Five blades have to be joined to the shaft of a small wind turbine, 72° apart. Heights are from the clamped back face, against which a 26.5 mm collar presses through a thin steel disc.

- Shaft: 19.97 mm, ending at 23.9 mm, with a 6 × 6 × 22 mm key. Beyond it an M16 nut, 24 mm across flats on a 30 mm washer, is tightened to 50 N·m (16 kN).
- Blade roots: flat-backed nylon wedges, 18 mm thick, seated at 10.5 mm. At the seat they are 25.4 mm wide at radius 40 and 35.4 at 65, growing 1° a side toward the front. Each has two M6 bolts, at radii 39 and 62, put in from the front at 7 N·m. They clamp through aluminium sleeves, 11 mm across, which bear on the seat and keep the preload off the nylon.
- Nose cone: five catches spring over a rim 146 mm across.

In a storm each standing blade takes 90 N at radius 305 mm. Braking torque is 27 N·m. It works in rain, and blades are changed at the mast with one spanner. We build 20,000 a year.

The shape is a spider with five seats, which suits die casting in A380. Only the back face, bore and keyway are machined, as they decide how true the hub sits on its shaft.

Each seat has side walls 0.25 mm off the blade's root at the floor, so a blade finds its angle before it is bolted. A storm puts 90 N × 254 mm = 23 N·m on the bolts' middle, or 1.0 kN on each over their 23 mm spacing. Their preload is about 5.8 kN.

Hexagonal pockets behind the seats, 10.3 mm across flats at the mouth, keep the M6 nuts from turning, so one spanner is enough. Windows and cored pockets leave about 4 mm under and beside the seats. At the back, the walls thin to 2.3 mm round the nuts and to 1.7 mm at the keyway's corners.

The clamped length is 24.5 mm, 0.6 more than the shaft's seat, so the nut presses on the hub and not on the shaft. A well 40 mm across gives a socket room round the nut.

Braking loads the key with 27 N·m / 10 mm = 2.7 kN, about 70 MPa on the keyway's side. The rim tapers toward the front and leads the cone's catches on.

The part in build123d (millimetres):

```python
"""Hub. The casting faced, reamed 20 H7 and broached for a DIN 6885 key. The clamped back face is z = -0.5, and the front is toward +z."""

import math
from build123d import *

STOCK = 0.5  # left on the castings' machined faces
CAST_FILLET = 0.8
POCKET_DRAFT = 3.5
CHAMFER = 0.5  # on the mouths of bores
FLATS = {6: 10, 12: 18, 16: 24}
BLADES = 5
SHOULDER_R = 84
TANG_END, TANG_W, TANG_SLOPE = 75, 40, 0.2
TANG_START = 24.5
TANG_CORNER = 8.5
TANG_T = 18
BLADE_BOLT_R = (39, 62)
BLADE_BOLT_HOLE = 6.6
HUB_R, HUB_T, HUB_BOSS_T, SEAT_T, HUB_WALL = 73, 29, 24, 10, 4
HUB_PROFILE = [(HUB_R, 0), (68.5, 13, 2), (48, 21, 20), (24, HUB_T, 4)]  # radius, height, corner
WINDOW_R = (28, 67)
SEAT_PLAY = 0.25  # on each side of a tang, at the seat's floor
SEAT_POCKET = [(1.5, 25, 2), (11, 25, 2), (19, 65, 2), (11, 65, 2), (1.5, 50.5, 3), (9.5, 39, 4), (4.5, 30.5, 1), (1.5, 30.5, 2)]  # x, radius, corner
BOSS_POCKET, BOSS_DRAFT = [(-7.2, 13.2, 2), (0, 15.6, 12), (7.2, 13.2, 2), (12.8, 21, 2), (-12.8, 21, 2)], 2.2
HUB_BORE = 20
HUB_PAD_D = 28
HUB_PAD = 0.5
NUT_WELL_D, NUT_WELL_CORNER = 40, 3
NUT_PLAY, NUT_CORNER, NUT_BLEND, NUT_DRAFT = 0.14, 0.5, 0.3, 0.8  # the blade nuts' pockets fit like a spanner
KEY_W = 6
HUB_KEY_DEPTH = 2.8
UP = (Align.CENTER, Align.CENTER, Align.MIN)
DOWN = (Align.CENTER, Align.CENTER, Align.MAX)


def outline(corners, plane=Plane.XY):
    """A face through corners (u, v) or (u, v, radius), with the plane's normal."""
    points = [c[:2] for c in corners]
    if sum(a[0] * b[1] - a[1] * b[0] for a, b in zip(points, points[1:] + points[:1])) < 0:
        points.reverse()
    with BuildSketch(mode=Mode.PRIVATE) as sketch:
        Polygon(*points, align=None)
        for u, v, radius in (c for c in corners if len(c) > 2 and c[2]):
            fillet(sketch.vertices().sort_by_distance((u, v, 0))[0], radius)
    return plane * sketch.sketch.face()


def mirrored(corners):
    return [(-u, *rest) for u, *rest in reversed(corners)]


def half_section(corners):
    """The (r, z) outline of a round piece."""
    return outline(corners, Plane.XZ)


def lean(depth, angle):
    """How far a drafted wall leans over its depth."""
    return depth * math.tan(math.radians(angle))


def polar(radius, angle):
    return radius * math.cos(math.radians(angle)), radius * math.sin(math.radians(angle))


def regular(sides, inner_d, corner, turn=0):
    """The rounded corners of a regular polygon round a circle."""
    return [(*polar(inner_d / 2 / math.cos(math.pi / sides), turn + 360 / sides * k), corner) for k in range(sides)]


def tang_half(r):
    return TANG_W / 2 + TANG_SLOPE * (r - TANG_END)


def tang_outline(gap, end, z):
    """The wedge of a blade's tang, grown by gap and run out to the radius end."""
    start = TANG_START - gap
    side = [(tang_half(start) + gap, start, TANG_CORNER + gap), (tang_half(end) + gap, end, 2)]
    return outline(side + mirrored(side), Plane.XY.offset(z))


def hub_window():
    """The opening between two seats, toward -y."""
    half_pitch = 180 / BLADES
    wedge = math.degrees(math.atan(TANG_SLOPE))
    apex = (tang_half(0) + HUB_WALL) * math.cos(math.radians(wedge)) / math.sin(math.radians(half_pitch - wedge))
    along, across = polar(HUB_R, half_pitch - wedge)
    with BuildPart(mode=Mode.PRIVATE) as window:
        with BuildSketch() as sector:
            add(outline([(0, -apex), (across, -apex - along), (-across, -apex - along)]))
            Circle(WINDOW_R[1], mode=Mode.INTERSECT)
            Circle(WINDOW_R[0], mode=Mode.SUBTRACT)
            fillet(sector.vertices(), 2)
        extrude(amount=HUB_T, taper=2)
    return window.part


def cast_pocket(corners, depth, blend=CAST_FILLET, angle=POCKET_DRAFT):
    """A cored pocket above z = 0, drafted, and rounded at its floor."""
    with BuildPart(mode=Mode.PRIVATE) as pocket:
        extrude(outline(corners), depth)
        draft(pocket.faces().filter_by(Plane.XY, reverse=True), Plane.XY, angle)
        fillet(pocket.edges().group_by(Axis.Z)[-1], blend)
    return pocket.part


def hub_back_hollows():
    """A window, and the pockets behind one seat, two of which keep its nuts from turning"""
    depth = SEAT_T - HUB_WALL
    nut_pocket = cast_pocket(regular(6, FLATS[6] + 2 * NUT_PLAY, NUT_CORNER), depth, NUT_BLEND, NUT_DRAFT)
    with BuildPart(mode=Mode.PRIVATE) as hollows:
        add(cast_pocket(SEAT_POCKET, depth))
        mirror(about=Plane.YZ)
        with Locations(*[(0, r) for r in BLADE_BOLT_R]):
            add(nut_pocket)
        add(cast_pocket(BOSS_POCKET, HUB_BOSS_T - HUB_WALL, angle=BOSS_DRAFT))
        add(hub_window())
    return hollows.part


def hub_casting():
    """Spider with five walled seats, windows between them and a five-sided well for the shaft nut"""
    bore, pad = HUB_BORE / 2 - STOCK, HUB_PAD_D / 2
    well = cast_pocket(regular(BLADES, NUT_WELL_D, NUT_WELL_CORNER, turn=90), HUB_T - HUB_BOSS_T)
    back = hub_back_hollows()
    with BuildPart() as seat:
        extrude(tang_outline(SEAT_PLAY - lean(TANG_T, 1), SHOULDER_R, SEAT_T), HUB_T, taper=-2)
        fillet(seat.edges().group_by(Axis.Z)[0], CAST_FILLET)
        with Locations(*[(0, r, SEAT_T) for r in BLADE_BOLT_R]):
            Cone(BLADE_BOLT_HOLE / 2, BLADE_BOLT_HOLE / 2 + 0.3, HUB_WALL, align=DOWN)
    with BuildPart() as hub:
        revolve(half_section([(bore - 0.3, -HUB_PAD - STOCK), (pad, -HUB_PAD - STOCK), (pad + 0.3, 0), *HUB_PROFILE, (pad, HUB_T), (bore + 0.3, HUB_BOSS_T)]), Axis.Z)
        with Locations((0, 0, HUB_T)):
            add(well, rotation=(180, 0, 0), mode=Mode.SUBTRACT)
        with PolarLocations(0, BLADES):
            add(seat.part, mode=Mode.SUBTRACT)
            add(back, mode=Mode.SUBTRACT)
    return hub.part


casting, bore = hub_casting(), HUB_BORE / 2
with BuildPart() as hub:
    add(casting)
    Hole(bore)
    with Locations((0, 0, -HUB_PAD)):
        Cylinder(HUB_PAD_D, 2 * STOCK, align=DOWN, mode=Mode.SUBTRACT)
        Cone(bore + CHAMFER, bore, CHAMFER, align=UP, mode=Mode.SUBTRACT)
        Box(KEY_W, bore + HUB_KEY_DEPTH, HUB_T, align=(Align.CENTER, Align.MAX, Align.MIN), mode=Mode.SUBTRACT)

result = hub.part
```
